Holds the driven end of a ball screw against thrust in both directions and carries the motor's plate.
- Datum: x from the centre plane, z from the mounting face. The holes for the foot, covers and band clamp all lie 10 mm in from the outer face.
- Thrust 510 N either way. A crash adds about 2,200 N through two buffers, M4 studs at x ±33, z 47.5, on the inner face.
- Bearing pair 12 x 28, 16 long in all, axis z 39. A clamping plate presses it from the inner face, with M3 screws at ±12.5 both ways from the axis.
- Base seat at z 6, 89.8 wide, 20.5 usable length; M5 from below at x ±31, 4 mm dowels at x ±21.
- Covers: deck from z 56.5 to 60, slot x ±30, M3 at x ±41.5. Band clamp on top: M4 at x ±23.
- Motor plate on the outer face: M5 at x ±38, z 18 and 37.
- Air must pass to the belt side at x 0, z 15.
- 600 a year.

The bearing pair sets the thickness. Its seat is 28 mm by 15.7 deep, and a 4.3 mm shoulder behind it makes 20. The pair therefore stands 0.3 out of the seat, and the clamping plate always presses on the bearings, never on the bracket. The shoulder's 23 mm opening leaves a 2.5 mm ledge under the outer ring and lets the screw's end through.

I mill it from 6061-T6 plate. The bearing seat, retainer threads and buffer threads all open on the inner face and can be cut in one set-up.

Thrust leaves through two 4 mm dowels: 510/(2·12.6) = 20 N/mm², and (510 + 2,200)/(2·12.6) = 108 in a crash. All threads are blind, so no chips or air pass. A 10 mm bore below the bearings is the air's only intended way.

The top steps from 89 wide at z 56.5 to a 59 mm neck at z 60, which carries the covers and fills their slot.

CAD program (FreeCAD, mm):

```python
"""Drive bracket."""

import FreeCAD as App
import Part
from FreeCAD import Vector

AXIS_Z = 39  # ball screw
INSIDE_X = 45
SEAT_Z = 6
DECK_Z = 60
DECK_T = 3.5
SLOT_X = 30
DECK_SCREW_X = 41.5
BRACKET_T, BRACKET_X, BRACKET_NECK_X = 20, INSIDE_X - 0.5, SLOT_X - 0.5
FOOT_SCREW_X = 31
DOWEL_X = 21
DOWEL_D = 4
FIXED_D = 28
BEARING_W = 8
SHOULDER_D = 23
NIP = 0.3  # the pair stands so far out of its seat, so that the retainer clamps one that is 0.25 narrow
RETAINER_SCREW = 12.5
BUMPER_X = 33
BUMPER_Z = 47.5
AIR_WAY_D, BELT_WAY_Z = 10, 15  # the suction's way through to the belt side
LEAD_IN = 0.5  # at the mouths of the close bores
CLAMP_SCREW_X = 23
PLATE_SCREWS = [(x, z) for z in (18, 37) for x in (-38, 38)]
UP = Vector(0, 0, 1)
DOWN = Vector(0, 0, -1)
FRONT = Vector(0, -1, 0)
BACK = Vector(0, 1, 0)
BOTH = (-1, 1)
PITCH = {3: 0.5, 4: 0.7, 5: 0.8, 6: 1}
CORE = {3: 2.5, 4: 3.3, 5: 4.2, 6: 5}


def pilot(d, depth, kind):
    """Diameter and depth of the drill that goes first."""
    if kind == "tap":
        return CORE[d], depth + 2 * PITCH[d]
    return round(d - 0.2, 1), depth + 1


def holes(at, up, d, depth, kind="drill"):  # or tap, ream
    """Like holes in one face: their mouths, the face's outward normal, size and depth."""
    sizes = [(d, depth)]
    if kind != "drill":
        sizes.append(pilot(d, depth, kind))
    return [Part.makeCylinder(size / 2, deep, Vector(*p), -up) for p in at for size, deep in sizes]


def tapped(at, up, m, depth):
    return holes(at, up, m, depth, "tap")


def box(x, y, z):
    """A box between the limits on each axis."""
    return Part.makeBox(x[1] - x[0], y[1] - y[0], z[1] - z[0], Vector(x[0], y[0], z[0]))


FACE_Y = BRACKET_T / 2

# band clamp screws, deck screws
BRACKET_TOP = (tapped([(s * CLAMP_SCREW_X, 0, DECK_Z) for s in BOTH], UP, 4, 10)
               + tapped([(s * DECK_SCREW_X, 0, DECK_Z - DECK_T) for s in BOTH], UP, 3, 7.5))

# foot screws, dowels
BRACKET_FOOT = (tapped([(s * FOOT_SCREW_X, 0, SEAT_Z) for s in BOTH], DOWN, 5, 11.5)
                + holes([(s * DOWEL_X, 0, SEAT_Z) for s in BOTH], DOWN, DOWEL_D, 7, "ream"))

# bumpers
BUMPER_TAPS = tapped([(s * BUMPER_X, -FACE_Y, BUMPER_Z) for s in BOTH], FRONT, 4, 9.5)

# suction way to the belt
BELT_WAY = holes([(0, -FACE_Y, BELT_WAY_Z)], FRONT, AIR_WAY_D, BRACKET_T)

# bearing pair
SEAT_MOUTH = (0, -FACE_Y, AXIS_Z)
SINK_R = FIXED_D / 2 + LEAD_IN
FIXED_SEAT = ([Part.makeCone(SINK_R, 0, SINK_R, Vector(*SEAT_MOUTH), BACK)]
              + holes([SEAT_MOUTH], FRONT, SHOULDER_D, BRACKET_T)
              + holes([SEAT_MOUTH], FRONT, FIXED_D, 2 * BEARING_W - NIP))  # housing seat 7001

# retainer screws
RETAINER_TAPS = tapped([(s * RETAINER_SCREW, -FACE_Y, AXIS_Z + t * RETAINER_SCREW) for t in BOTH for s in BOTH],
                       FRONT, 3, 8)

# motor plate screws
PLATE_TAPS = tapped([(x, FACE_Y, z) for x, z in PLATE_SCREWS], BACK, 5, 11)


def make_bracket(*groups):
    bracket = box((-BRACKET_X, BRACKET_X), (-FACE_Y, FACE_Y), (SEAT_Z, DECK_Z - DECK_T))
    neck = box((-BRACKET_NECK_X, BRACKET_NECK_X), (-FACE_Y, FACE_Y), (SEAT_Z, DECK_Z))
    bracket = bracket.fuse(neck).removeSplitter()
    for group in (BRACKET_TOP, BRACKET_FOOT) + groups:
        for hole in group:
            bracket = bracket.cut(hole)
    return bracket.removeSplitter()


result = make_bracket(FIXED_SEAT, BELT_WAY, RETAINER_TAPS, PLATE_TAPS, BUMPER_TAPS)
Part.show(result)
```
